Each planet of a gearbox's fast stage turns on one of these pins, 6,000 a year. The pin is fixed in a single steel disc, 10 mm thick, with a reamed 13 mm through hole; the disc's planet side, where the hole is countersunk to 13.6 mm, is the datum. From there the pin carries a 1 mm thrust washer, a planet 15 mm wide with a 15 × 19 × 13 needle cage in its bore, and a second washer, with 0.1 mm of play at each end of the planet. The washers are 15.1 mm in the bore and 25 mm outside. The needles run directly on the pin. The load is 1.2 kN at mid-planet, reversing, and the planet turns at 2,430 rpm on the pin in grease. A fixed wall stands 21 mm from the datum, and nothing else keeps the outer washer on.

The needles make the pin a bearing race, so it is 100Cr6, turned, hardened and ground. The race is 14.99 mm across and 17.2 mm long: planet, two washers and their play. Its last 0.5 mm, against the head, is a relief groove 0.2 mm deep, in which the wheel runs out. A wheel can't grind a square corner, and a radius of 0.3 mm there would hold the outer washer 0.13 mm off the head and take most of the planet's 0.2 mm of play. The groove lies under the washer and clear of the needles. At the step, the shank ends in a radius of 0.25 mm, for which the hole's countersink has room.

Held at one end, the pin bends where it enters the disc: 1.2 kN × 8.6 mm = 10 Nm, or 47 MPa in the 13 mm shank. That is low enough to do without a second support.

A head 21 mm across and 2 mm thick, in one piece with the pin, keeps the outer washer on. It ends at 19.2 mm, 1.8 mm short of the wall. Because of the head, washers and planet go on from the shank end before pressing.

The shank is 13.05 mm, a 0.05 mm press fit, since only grip stops the reversing load from walking it out. It is thinner than the race, so the step stops on the disc and sets the depth. It ends 0.5 mm inside the disc's far face with a 0.5 mm lead-in.

The part in build123d (millimetres):

```python
"""Input pin."""

from math import dist
from build123d import *

LEAD = 0.5
PIN_PRESS = 0.05  # planet pins, which only their grip holds under a reversing load
SEAT = 0.01
IN_FACE = 15
PIN_D = 15
PIN_SHANK_D = 13
PIN_HEAD_D = 21
PIN_HEAD_T = 2
RACE_RELIEF = (0.5, 0.2)  # width and depth of the groove against the head, where the grinding wheel runs out
STEP_FILLET = 0.25  # goes into the countersink of the carrier's hole
THRUST_WASHER, END_PLAY = (15.1, 25, 1), 0.1
FIRST_DISC_T = 10
PLANET_Z = THRUST_WASHER[2] + END_PLAY  # from the face of its carrier


def corners(section):
    """Points (radius, z) of a half section that is given by corners (diameter, z) and (diameter, z, chamfer)."""
    points, out = [(c[0] / 2, c[1]) for c in section], []
    for k, (corner, p) in enumerate(zip(section, points)):
        beside = (points[k - 1], points[(k + 1) % len(points)])
        out += [tuple(a + (b - a) * corner[2] / dist(p, q) for a, b in zip(p, q)) for q in beside] if len(corner) == 3 else [p]
    return out


def rounded(points):
    """A face from corners (x, y) and (x, y, radius)."""
    with BuildSketch(mode=Mode.PRIVATE) as face:
        with BuildLine():
            Polyline(*[p[:2] for p in points], close=True)
        make_face()
        for x, y, radius in (p for p in points if len(p) == 3):
            fillet(face.vertices().sort_by_distance((x, y, 0))[0], radius)
    return face.sketch


def turned(section):
    """The half section of a turned piece, ready to revolve about z."""
    return Plane.XZ * rounded(corners(section))


RACE_D = PIN_D - SEAT
SHANK_D = PIN_SHANK_D + PIN_PRESS
IN_PIN_Z = (LEAD - FIRST_DISC_T, IN_FACE + 2 * PLANET_Z)
RELIEF_Z, RELIEF_D = IN_PIN_Z[1] - RACE_RELIEF[0], RACE_D - 2 * RACE_RELIEF[1]
INPUT_PIN = [(0, IN_PIN_Z[0]), (SHANK_D, IN_PIN_Z[0], LEAD), (SHANK_D, 0), (RACE_D, 0), (RACE_D, RELIEF_Z),
             (RELIEF_D, RELIEF_Z), (RELIEF_D, IN_PIN_Z[1]), (PIN_HEAD_D, IN_PIN_Z[1]),
             (PIN_HEAD_D, IN_PIN_Z[1] + PIN_HEAD_T, LEAD), (0, IN_PIN_Z[1] + PIN_HEAD_T)]

with BuildPart() as pin:
    revolve(turned(INPUT_PIN), Axis.Z)
    fillet(pin.edges().filter_by_position(Axis.Z, -0.1, 0.1).filter_by(GeomType.CIRCLE).sort_by(SortBy.RADIUS)[0], STEP_FILLET)

result = pin.part
```
